This cover closes the electronics bay on the nose of a small indoor robot, 10 a year. The datum is the middle of the front top edge of the 3 mm plate that covers the chassis, flush with the chassis front wall. Two M4 screws come through that wall from inside, 107 mm either side and 14 mm down. Leads pass the wall at 125 mm either side, 22 mm down, in grommets with 23 mm flanges.

The electronics stand on a 2 mm plate, 301 by 56 mm, put in from below with its top 44 mm under the datum. On it are a controller board 53.3 mm deep and, in the middle, a USB hub of 60 by 17 mm. The hub's centre is 12.5 mm ahead of the wall and its top 3 mm down; its ports face up and must be reachable. Plate and boards weigh about 0.25 kg. The wheels begin 182 mm from the centre line.

The controller's 53.3 mm sets the depth: with 3 mm walls front and rear, 60 mm leaves it 0.35 mm each side. The cover is 308 mm wide and 46 mm high, with its front corners rounded to 22 mm.

Ten a year can't pay for a mould, and powder-printed PA12 lets me build bosses and ribs into the shell. Four 8 mm bosses reach down to the plate, each tied to the nearest wall by a 2 mm rib, with 2.3 mm pilots for thread-forming screws. The two M4 screws get blocks with 5 mm holes for melted-in inserts. The rear wall has 23.5 mm holes that swallow the grommets' flanges, so the cover lies flat on the chassis, and it stops 2 mm short at the bottom to let the plate run under it. A 62 by 22 mm notch in the roof opens the hub's ports.

The model, in CadQuery:

```python
"""Front cover."""

import cadquery as cq

SIDES = (1, -1)  # right, left
SHEET = 2
WALL = 3
PILOT = 2.3  # for ST2.9 screws in PA12
FLOOR_Z = 100
COVER_SCREW_X, COVER_SCREW_Z = 107, 86
WIRE_X = 125
WIRE_Z = 78
GROMMET_D = 23
FRONT_X, FRONT_L, FRONT_H, FRONT_R = 154, 60, 46, 22
FRONT_BOSSES = [(s * x, y) for s in SIDES for x, y in ((141, -13), (13, -51))]
NOTCH_W = 62
NOTCH_L = 22


def block(x, y, z):
    """A box between pairs of limits; one number stands for a pair about zero."""
    spans = [sorted(v) if isinstance(v, (tuple, list)) else (-v, v) for v in (x, y, z)]
    size = [hi - lo for lo, hi in spans]
    return cq.Workplane("XY").box(*size, centered=False).translate(tuple(lo for lo, _ in spans))


def end_block(half, near, far, radius, z):
    """Block of an end cover, with its two far corners round."""
    return block(half, (near, far), (z, z - FRONT_H)).edges("|Z and <Y").fillet(radius)


def make_front_cover():
    """About the middle of its top rear edge."""
    screws = [(s * COVER_SCREW_X, COVER_SCREW_Z - FLOOR_Z) for s in SIDES]
    wires = [(s * WIRE_X, WIRE_Z - FLOOR_Z) for s in SIDES]

    part = end_block(FRONT_X, 0, -FRONT_L, FRONT_R, 0)
    part = part.faces(">Z").edges("not >Y").fillet(4)
    part = part.cut(end_block(FRONT_X - WALL, -WALL, WALL - FRONT_L, FRONT_R - WALL, -WALL))

    for x, z in screws:
        part = part.union(block((x - 5, x + 5), (0, -11), (z - 5, -1)))
    part = part.union(
        cq.Workplane("XY", origin=(0, 0, -1))
        .pushPoints(FRONT_BOSSES)
        .circle(8 / 2)
        .extrude(-(FRONT_H - SHEET - 1))
    )
    for x, y in FRONT_BOSSES:
        wall_y = -1 if y > -FRONT_L / 2 else 1 - FRONT_L
        part = part.union(block((x - 1, x + 1), (y, wall_y), (-2, SHEET - FRONT_H)))

    part = part.cut(
        cq.Workplane("XY", origin=(0, 0, SHEET - FRONT_H))
        .pushPoints(FRONT_BOSSES)
        .circle(PILOT / 2)
        .extrude(10)
    )
    part = part.cut(cq.Workplane("XZ").pushPoints(screws).circle(5 / 2).extrude(9))
    part = part.cut(cq.Workplane("XZ").pushPoints(wires).circle((GROMMET_D + 0.5) / 2).extrude(WALL))
    part = part.cut(block(NOTCH_W / 2, (0, -NOTCH_L), (0, -8)))
    part = part.cut(block(FRONT_X - WALL, (0, -WALL), (-FRONT_H, SHEET - FRONT_H)))
    return part


result = make_front_cover()
```
